- Floor and side walls of a small tracked robot's hull; 200 a year, dry use.
- Datum: x forward from the middle, y sideways, z above ground.
- A 2 mm skin, 240 mm wide, closes nose, top and tail. Outside it spans x ±262, z 52 to 160, with corners cut 27 mm long by 22 mm high. It meets the floor at x ±220 and is joined along the walls' edges.
- Each wall takes a drive at x 214, z 85.5: 38 mm pilot, four M4 screws on a 48 mm circle at 45°.
- Each wall carries a track frame on M5 clinch studs at (±155, 74) and (±90, 104).
- Floor: M3 clinch standoffs (4.2 mm holes) at x 29 and 157, y ±69; M4 battery screws at x −134 and −36, y ±13.
- Each track bears 69 N, three times that in a drop, 60 mm outside the wall.

The walls carry both drives and both track frames, so their holes must agree with each other. One 2 mm 5052 sheet, laser-cut and folded into a U, gets each wall's holes in a single cut and leaves no seam at the loaded corners.

In a drop, 207 N at 60 mm makes 12.4 N·m. Stud rows 30 mm apart turn that into 414 N, or 207 N on each of two studs.

The outside width is 240 mm and the bends have a 2 mm inner radius. The wall's edge follows the skin's inside, 2 mm within its outline, so the skin wraps over it and can be welded from outside. The floor ends at x ±220, and a 2 mm slot beside each end lets the walls run on past the bend.

The drive hole is 38.3 mm, which leaves the pilot 0.3 mm of play. Stud holes are 5 mm and M4 holes 4.5 mm.

CAD program (FreeCAD, mm):

```python
"""Hull tub. Floor and side walls."""

import math
import FreeCAD as App
import Part
from FreeCAD import Vector

SHEET = 2
BEND_R = SHEET
BEND_OUT = BEND_R + SHEET
CLEAR = {2.5: 2.9, 3: 3.4, 4: 4.5, 5: 5.5}
PRESS_NUT = {2.5: (4.2, 6.3, 1.5), 3: (4.2, 6.3, 1.5), 4: (5.4, 7.9, 2)}  # hole, body and height of a self-clinching nut
HULL_X = 262
HULL_Y = 120
HULL_TOP = 160
HULL_BOTTOM = 52
CHAMFER_X, CHAMFER_Z = 27, 22
FLOOR_X = 220  # the seam between floor and shell
FLOOR_TOP = HULL_BOTTOM + SHEET
BATTERY_X, BATTERY_SIZE = -85, (70, 140, 72)
STRAP_SCREWS = [(s * (BATTERY_SIZE[0] / 2 + 14), t * 13) for s in (-1, 1) for t in (-1, 1)]
TRAY_X = 93
TRAY_HOLES = (128, 138)
SPROCKET_X = 214
SPROCKET_Z = 85.5
HULL_STUDS = [(155, 74), (90, 104), (-90, 104), (-155, 74)]
DRIVE_PCD = 48
DRIVE_PILOT = 38


def polar(r, angle):
    return r * math.cos(math.radians(angle)), r * math.sin(math.radians(angle))


def circle_of(d, count=4, start=45):
    return [polar(d / 2, start + 360 * k / count) for k in range(count)]


def grid_of(pattern, at=(0, 0)):
    return [(at[0] + s * pattern[0] / 2, at[1] + t * pattern[1] / 2) for s in (-1, 1) for t in (-1, 1)]


def outline(*corners):
    """A polygon. A corner's third number rounds it."""
    points = [Vector(x, y, 0) for x, y, *size in corners]
    edges, starts, ends = [], [], []
    for i, (x, y, *size) in enumerate(corners):
        point = points[i]
        if not size:
            starts.append(point)
            ends.append(point)
            edges.append(None)
            continue
        r = size[0]
        back = (points[i - 1] - point).normalize()
        ahead = (points[(i + 1) % len(points)] - point).normalize()
        half = back.getAngle(ahead) / 2
        middle = (back + ahead).normalize() * (r / math.sin(half) - r)
        starts.append(point + back * (r / math.tan(half)))
        ends.append(point + ahead * (r / math.tan(half)))
        edges.append(Part.Arc(starts[i], point + middle, ends[i]).toShape())
    path = []
    for i, arc in enumerate(edges):
        if arc:
            path.append(arc)
        path.append(Part.LineSegment(ends[i], starts[(i + 1) % len(starts)]).toShape())
    return Part.Face(Part.Wire(path))


def channel(half, leg, t=SHEET):
    """The section of a U that stands on y = 0, by its outside sizes. It is bent to a radius of its thickness."""
    return outline((-half, leg), (-half, 0, 2 * t), (half, 0, 2 * t), (half, leg),
                   (half - t, leg), (half - t, t, t), (t - half, t, t), (t - half, leg))


def holes(d, spots, z=0):
    """Cutters for round holes through a sheet that lies on that z."""
    return [Part.makeCylinder(d / 2, 2 * SHEET, Vector(x, y, z - SHEET / 2)) for x, y in spots]


def hull_section(inset=0):
    """Half of the hull's side view, from the floor up, that far inside the skin."""
    slope = math.atan2(CHAMFER_Z, CHAMFER_X)
    dx, dz = inset * math.tan(slope / 2), inset * math.tan(math.pi / 4 - slope / 2)
    return [(HULL_X - CHAMFER_X - dx, HULL_BOTTOM + inset), (HULL_X - inset, HULL_BOTTOM + CHAMFER_Z + dz),
            (HULL_X - inset, HULL_TOP - CHAMFER_Z - dz), (HULL_X - CHAMFER_X - dx, HULL_TOP - inset)]


relief = HULL_BOTTOM + BEND_OUT + SHEET
end = [(FLOOR_X + SHEET, relief), (FLOOR_X + SHEET, FLOOR_TOP), *[(*p, BEND_R) for p in hull_section(SHEET)]]

# side wall, drawn flat and then stood up
wall = outline(*end, *[(-x, *rest) for x, *rest in end[::-1]]).extrude(Vector(0, 0, SHEET))
wall = wall.cut(
    holes(DRIVE_PILOT + 0.3, [(SPROCKET_X, SPROCKET_Z)])
    + holes(CLEAR[4], [(SPROCKET_X + x, SPROCKET_Z + z) for x, z in circle_of(DRIVE_PCD)])
    + holes(5, HULL_STUDS)
)
wall.rotate(Vector(0, 0, 0), Vector(1, 0, 0), 90)
left = wall.translated(Vector(0, HULL_Y, 0))
right = wall.translated(Vector(0, SHEET - HULL_Y, 0))

# floor, its section in the YZ plane
floor = channel(HULL_Y, relief - HULL_BOTTOM).extrude(Vector(0, 0, 2 * FLOOR_X))
floor.Placement = App.Placement(Vector(-FLOOR_X, 0, HULL_BOTTOM), App.Rotation(Vector(1, 1, 1), 120))

tub = floor.fuse([left, right]).removeSplitter()
tub = tub.cut(
    holes(PRESS_NUT[3][0], grid_of(TRAY_HOLES, (TRAY_X, 0)), HULL_BOTTOM)
    + holes(CLEAR[4], [(BATTERY_X + x, y) for x, y in STRAP_SCREWS], HULL_BOTTOM)
)

result = tub
Part.show(result)
```
